A coil spring draws two plates together inside an ultra-high-vacuum valve, and its outer end needs a retainer on the M4 thread of a post. Outward from the face of the 7.6 mm lock washer on which the retainer tightens, the spring (12 mm outside, 9.4 mm inside) ends at 4.4 mm, the post's thread ends at 5.1 mm, and nothing may stand beyond 6.0 mm, the mouth of the 13 mm round well that holds all of this, because a valve seat slides past outside. The spring pushes with 28 to 50 N over 50,000 cycles, the bake-out reaches 150 °C, no grease or trapped gas is allowed, and 400 retainers are needed a year.

There is no room for a spanner in a 13 mm well, so this is a round nut driven from its end face. It is turned from 304L, which suits the vacuum and the bake.

- **Flange:** 12 mm across, as wide as the spring, so it carries the whole coil and still clears the well by 0.5 mm. It is 1.5 mm thick, which makes the nut 4.4 + 1.5 = 5.9 mm long and keeps it 0.1 mm below the limit.
- **Hub:** 8.5 mm across. It centres the spring with 0.45 mm of room all round and covers the lock washer.
- **Thread:** M4 right through, so no closed pocket holds gas.
- **Driver slot:** 1.5 mm wide and 0.7 mm deep. Its floor lies at 5.2 mm, just beyond the post's end, so the post does not block the driver.

The model, in CadQuery:

```python
"""Spring nut. Its outer face is on z = 0, and z rises inward to the lock washer's face at z = 5.9."""

import cadquery as cq

CARRIAGE_T = 10
CUP_FLOOR = 8
POST_L = 8.5
POST_THREAD = 4
SPRING_L = 11.8
CAP_D, CAP_T, CAP_HUB, DRIVER_W, DRIVER_DEPTH = 12, 1.5, 8.5, 1.5, 0.7
WASHER_T = 0.9
SPRING_Z = CUP_FLOOR - CARRIAGE_T / 2 - SPRING_L
WASHER_Z = CARRIAGE_T / 2 - POST_L - WASHER_T
CAP_L = WASHER_Z - SPRING_Z + CAP_T

driver_slot = cq.Workplane("XY").rect(CAP_D, DRIVER_W).extrude(DRIVER_DEPTH)

nut = (
    cq.Workplane("XY")
    .circle(CAP_D / 2)
    .extrude(CAP_T)
    .faces(">Z")
    .workplane()
    .circle(CAP_HUB / 2)
    .extrude(CAP_L - CAP_T)
    .faces(">Z")
    .workplane()
    .hole(POST_THREAD)
    .cut(driver_slot)
)

result = nut
```
